- Holds a 400 W wrist motor in a robot's forearm and lets it slide to tension its belt.
- Datum: motor axis and the forearm's floor; x points away from the wrist, along the belt.
- Motor: hangs through a window 68 mm high. 50 mm spigot; 60 mm flange, 8 mm thick, with plain 4.5 mm holes on a 70 mm circle. Its screws go in from behind, before it is fitted.
- Its pulley, 43 mm across, is already on the shaft when this part is added.
- Forearm: four M5 threads at x = ±13, y = ±41 mm.
- Travel: 3 mm along x.
- Room: the sunk floor ends in an arc of 48 mm radius, centred at x = 17.5 mm for the motor farther from the wrist and at 92.6 mm for the nearer one.
- Belt pull 200 N at peak; under a closed cover.
- Two per robot, 600 a year.

The motor's flange has plain holes and is too small to span the window, so a plate must carry it and slide with it. I mill this from 6061, since the spigot's bore has to be true.

Threads set the thickness: M4 screws from behind need about one and a half diameters in aluminium, hence 6 mm. The 50 mm bore centres the motor and also passes over the 43 mm pulley.

Four slots, 5.5 by 8.5 mm, lie along the belt and give 3 mm of travel under the M5 screws. They sit at y = ±41 mm, beyond the window's edge.

The plate is 70 by 94 mm with its corners cut back. At the end of the farther motor's travel a square corner would stand 50.7 mm from the arc's centre and foul the 48 mm wall; the cut ones stay within 47.3. The outline is symmetrical, so one piece serves both motors.

The model, in FreeCAD:

```python
"""Motor plate. The motor is screwed to it from behind, through the plain holes of its flange; plate and motor slide as one."""

import math
import FreeCAD as App
import Part
from FreeCAD import Vector

LEAD = 0.6  # lead-in chamfer of seats and spigots
CLEAR = {3: 3.4, 4: 4.5, 5: 5.5, 6: 6.6, 8: 9, 10: 11, 16: 18}
MOTOR_PLATE_T, MOTOR_PLATE_SCREWS, TAKE_UP = 6, (26, 82), 3  # a motor slides by TAKE_UP to tension its belt
SMALL_PCD = 70
SMALL_SPIGOT = 50


def polar(r, degrees):
    return r * math.cos(math.radians(degrees)), r * math.sin(math.radians(degrees))


def ring(pcd, count, start=0):
    return [Vector(*polar(pcd / 2, start + 360 * k / count), 0) for k in range(count)]


def corners(x, y):
    return [Vector(i * x / 2, j * y / 2, 0) for i in (-1, 1) for j in (-1, 1)]


def seat(d, depth):
    """A bored seat with its lead-in."""
    lead_in = Part.makeCone(d / 2 + LEAD, d / 2, LEAD)
    bore = Part.makeCylinder(d / 2, depth - LEAD, Vector(0, 0, LEAD))
    return lead_in.fuse(bore)


def outline(points):
    """A closed outline."""
    corner_points = [Vector(x, y, 0) for x, y in points]
    return Part.Face(Part.makePolygon(corner_points + corner_points[:1]))


def slot(place, length, width):
    r = width / 2
    x = length / 2 - r
    edges = [
        Part.LineSegment(Vector(-x, -r, 0), Vector(x, -r, 0)).toShape(),
        Part.Arc(Vector(x, -r, 0), Vector(x + r, 0, 0), Vector(x, r, 0)).toShape(),
        Part.LineSegment(Vector(x, r, 0), Vector(-x, r, 0)).toShape(),
        Part.Arc(Vector(-x, r, 0), Vector(-x - r, 0, 0), Vector(-x, -r, 0)).toShape(),
    ]
    return Part.Face(Part.Wire(edges)).translated(place)


def belt_slots(places, width):
    """Slots in which screws slide while a belt is tensioned."""
    return [slot(place, width + TAKE_UP, width) for place in places]


plate = outline([(35, 32), (21, 47), (-21, 47), (-35, 32), (-35, -32), (-21, -47), (21, -47), (35, -32)])
plate = plate.extrude(Vector(0, 0, MOTOR_PLATE_T))
upright = [e for e in plate.Edges if abs(e.CenterOfMass.z - MOTOR_PLATE_T / 2) < 1e-6]
plate = plate.makeFillet(3, upright)

plate = plate.cut(seat(SMALL_SPIGOT, MOTOR_PLATE_T))
for place in ring(SMALL_PCD, 4, 45):
    plate = plate.cut(Part.makeCylinder(4 / 2, MOTOR_PLATE_T, place))  # tapped M4, through
for way in belt_slots(corners(*MOTOR_PLATE_SCREWS), CLEAR[5]):
    plate = plate.cut(way.extrude(Vector(0, 0, MOTOR_PLATE_T)))

result = plate
Part.show(result)
```
